Design the left-hand hanger for the video unit of a racing quadcopter, 300 a year: the unit weighs about 20 g, gives off 5 W, hangs from two such hangers, and in a crash loads each with 3.5 N. Take x from the craft's centreline, y rearward from its centre and z up from the unit's top face; the unit reaches x 14.5 and runs from y −19.5 to 10.5, with M2 screws coming up through it at x 10, y −14.5 and 5.5, and a receiver 12.6 mm wide lies along the middle of its top. The hanger is clamped by M3 screws at y −24.7 and 17.3, z 0.1, in the 4 mm gap between upright plates (x 10 to 11.5) and an outer rail; the plates' facing edges are at y −21.2 and 13.7, with rounded tops near z 4, and the holes should line up by themselves in assembly.

Eyes, saddles and nut pockets face three ways, and 300 a year will not pay for a mould. So I print it in PA12 powder, lying flat, with the layers running along the bar. The nylon is tough and bears the unit's warmth.

A 4 mm bar fills the gap, with an eye for each M3 screw. Between the eyes it steps up over the unit, with 0.4 mm to spare at each end. There it is 3.3 mm high and at least 5.5 mm wide, so 3.5 N at mid-span gives about 4 MPa.

Two 7 mm bosses reach inward over the unit's screws. Each has a hexagonal pocket, 4.3 mm across flats, that keeps a lock nut from turning, with 2.9 mm of nylon under it. The bosses stop 0.2 mm short of the receiver.

At each end a saddle copies the rounded shoulder of the upright plate with 0.2 mm of play. Lowered onto the plates, it brings the holes into line. Powder printing holds about ±0.2 mm, and with only 0.05 mm of play a hanger 0.2 mm too long between the saddles would ride about 0.25 mm high, more than the 0.2 mm that 3.2 mm holes in hanger and plate forgive. The wider play alone would let the hanger sink about 0.18 mm, and one 0.2 mm too short about 0.29 mm, so the saddles' curves also lie 0.15 mm lower than the shoulders they copy. A long hanger then sits about 0.06 mm high and a short one about 0.14 mm low. The hanger's M3 holes are 3.4 mm, and with the plate's 3.2 mm they forgive 0.2 + 0.1 = 0.3 mm, which leaves room for the error of the holes themselves.

The part in CadQuery (millimetres):

```python
"""Video mount left. z counts from the floor under the craft: the unit's top face, the brief's z 0, is at 38.5. The fins are the upright plates."""

from math import cos, pi

import cadquery as cq

CAGE_T = 1.5
M2_HOLE, MOUNT_HOLE = 2.2, 3.4  # the mount's M3 holes are wide, for the print's error
BAY_W = 20  # takes a 20 wide camera
MOUNT_W = 4
RAIL_X = BAY_W / 2 + CAGE_T + MOUNT_W
FRONT_POST_Y, POST_PITCH, POST_Z = -24.7, 42, 38.6
REAR_POST_Y = FRONT_POST_Y + POST_PITCH
# the fins' shoulders: the middle corner is the rounded one
FRONT_SHOULDER, FRONT_SHOULDER_R = [(-49.6, 40.6), (-21.2, 42.3), (-21.2, 35)], 3.3
REAR_SHOULDER, REAR_SHOULDER_R = [(35.6, 39.2), (13.7, 42.6), (13.7, 35)], 3.5
VIDEO_Y, VIDEO_PITCH, VIDEO_TOP = -4.5, 20, 38.5  # 20 x 20 M2 face of the video unit
MOUNT_TOP, MOUNT_EYE_R, MOUNT_INNER_X, MOUNT_BOSS_D = 41.8, 3.2, 9.3, 7
BOSS_RISE, BOSS_EDGE, VIDEO_NUT_Z, NUT_POCKET = 0.7, 0.6, 41.4, 4.3
SADDLE_Z, SADDLE_REACH, SADDLE_PLAY, SADDLE_DROP = 39.6, 1, 0.2, 0.15  # the mounts sit on the fins' shoulders; the drop keeps the play from letting them sink
VIDEO_SIZE = (29, 30)

POSTS = [(FRONT_POST_Y, POST_Z), (REAR_POST_Y, POST_Z)]
VIDEO_HOLE_YS = (VIDEO_Y - VIDEO_PITCH / 2, VIDEO_Y + VIDEO_PITCH / 2)

front, rear, low = FRONT_POST_Y - MOUNT_EYE_R, REAR_POST_Y + MOUNT_EYE_R, POST_Z - MOUNT_EYE_R
bay = (VIDEO_Y - VIDEO_SIZE[1] / 2 - 0.4, VIDEO_Y + VIDEO_SIZE[1] / 2 + 0.4)
inner, bosses = RAIL_X - MOUNT_W, [(VIDEO_PITCH / 2, y) for y in VIDEO_HOLE_YS]
ends = (FRONT_SHOULDER[1][0] - SADDLE_REACH, REAR_SHOULDER[1][0] + SADDLE_REACH)


def fin_shoulder(corners, radius, play):
    """The top corner of a fin, with the saddle's play."""
    return (
        cq.Workplane("YZ").workplane(offset=BAY_W / 2)
        .polyline(corners).close().extrude(CAGE_T)
        .edges("|X").edges(">Z").fillet(radius)
        .translate((0, play, -SADDLE_DROP))
    )


flank = (
    cq.Workplane("YZ").workplane(offset=inner)
    .polyline([
        (front, low), (bay[0], low), (bay[0], VIDEO_TOP), (bay[1], VIDEO_TOP),
        (bay[1], low), (rear, low), (rear, MOUNT_TOP), (front, MOUNT_TOP),
    ]).close().extrude(MOUNT_W)
    .edges("|X").edges("<Y").fillet(3)
    .edges("|X").edges(">Y and <Z").fillet(1.5)
    .edges("|X").edges(">Y and >Z").fillet(0.8)
    .edges("|X")
    .filter(lambda e: e.Center().z < low + 0.01 and bay[0] - 0.01 < e.Center().y < bay[1] + 0.01)
    .fillet(1)
)
eyes = cq.Workplane("YZ").workplane(offset=inner).pushPoints(POSTS).circle(MOUNT_HOLE / 2).extrude(MOUNT_W)
flank = flank.cut(eyes)

saddles = (
    cq.Workplane("YZ").workplane(offset=BAY_W / 2)
    .polyline([
        (ends[0], MOUNT_TOP), (ends[0], SADDLE_Z), (bay[0], VIDEO_TOP),
        (bay[1], VIDEO_TOP), (ends[1], SADDLE_Z), (ends[1], MOUNT_TOP),
    ]).close().extrude(CAGE_T)
    .cut(fin_shoulder(FRONT_SHOULDER, FRONT_SHOULDER_R, SADDLE_PLAY))
    .cut(fin_shoulder(REAR_SHOULDER, REAR_SHOULDER_R, -SADDLE_PLAY))
)

boss_posts = (
    cq.Workplane("XY").workplane(offset=VIDEO_TOP)
    .pushPoints(bosses).circle(MOUNT_BOSS_D / 2).extrude(MOUNT_TOP - VIDEO_TOP)
)
deck = (
    cq.Workplane("XY").workplane(offset=VIDEO_TOP)
    .polyline([
        (BAY_W / 2, bay[0]), (inner, bay[0]), (inner, bay[1]), (BAY_W / 2, bay[1]),
        (MOUNT_INNER_X, VIDEO_HOLE_YS[1] + 2), (MOUNT_INNER_X, VIDEO_HOLE_YS[0] - 2),
    ]).close().extrude(MOUNT_TOP - VIDEO_TOP)
    .union(boss_posts)
    .edges("|Z")
    .filter(lambda e: MOUNT_INNER_X - 0.01 < e.Center().x < BAY_W / 2 - 0.01)
    .fillet(1.5)
)

boss_tops = (
    cq.Workplane("XY").workplane(offset=MOUNT_TOP)
    .pushPoints(bosses).circle(MOUNT_BOSS_D / 2).extrude(BOSS_RISE)
    .faces(">Z").edges().fillet(BOSS_EDGE)
)
nut_pockets = (
    cq.Workplane("XY").workplane(offset=VIDEO_NUT_Z)
    .pushPoints(bosses).polygon(6, NUT_POCKET / cos(pi / 6))
    .extrude(MOUNT_TOP + BOSS_RISE - VIDEO_NUT_Z)
)
screw_holes = (
    cq.Workplane("XY").workplane(offset=VIDEO_TOP)
    .pushPoints(bosses).circle(M2_HOLE / 2)
    .extrude(MOUNT_TOP + BOSS_RISE - VIDEO_TOP)
)

mount = flank.union(saddles).union(deck).union(boss_tops).cut(nut_pockets).cut(screw_holes)

result = mount
```
